Fixed steel shafts of 3 mm end in plastic housings in our servo, and the plastic needs help. One small part should serve all three places.

Each housing has a blind round pocket, 6.0 mm across and 2.3 mm deep, with a 0.3 mm chamfer at its mouth. In one of them a knurled shaft foot, 3.03 mm across, is pressed into the part; in the other two a ground shaft end of 2.99 mm slides in at assembly. The side load reaches 330 N. A hardened gear turns against the part's open end face, at up to 2,110 rpm and with light thrust, and must never touch the plastic. The part must stay in its pocket for good.

Grease is applied once. 30,000 a year.

What matters is the pressure on the plastic. The chamfers at the pocket's mouth and on the end that enters it take 0.3 mm each, so 1.7 mm of the depth bears the load. A bare 3 mm shaft would press with 330 / (3 x 1.7) = 65 MPa; a 6 mm bush halves that to 32 MPa.

Brass suits the job: it is a good thrust face for hardened steel, it takes the knurled foot without cracking, and C360 turns fast. At 30,000 a year the bush is turned, knurled and reamed from bar in one chucking.

It is 2.4 mm long, so it stands 0.1 mm out of its pocket and keeps the gear off the housing. The outside is knurled to a mean of 6.03 mm, and the crests bite into the plastic. The bore is reamed to 3.0 mm, which is tight for the knurled foot and a sliding fit for the ground ends.

A 0.3 mm chamfer leads the outside into the pocket, and 0.15 mm at the other end leads the shaft into the bore.

The part in CadQuery (millimetres):

```python
"""Bush. Knurled outside. It spreads a shaft's load into the plastic, and is the gears' thrust face."""

import cadquery as cq

LEAD_IN = 0.3
SHAFT_BORE = 3
BORE_CHAMFER = 0.15
KNURL_PRESS = 0.03  # knurls are drawn plain at their mean diameter; their crests bite 0.1 deeper
BUSH_D = 6
BUSH_H = 2.4

result = (
    cq.Workplane("XY")
    .circle((BUSH_D + KNURL_PRESS) / 2)
    .extrude(BUSH_H)
    .faces("<Z")
    .edges()
    .chamfer(LEAD_IN)
    .faces(">Z")
    .workplane()
    .hole(SHAFT_BORE)
    .faces(">Z")
    .edges(cq.selectors.RadiusNthSelector(0))
    .chamfer(BORE_CHAMFER)
)
```
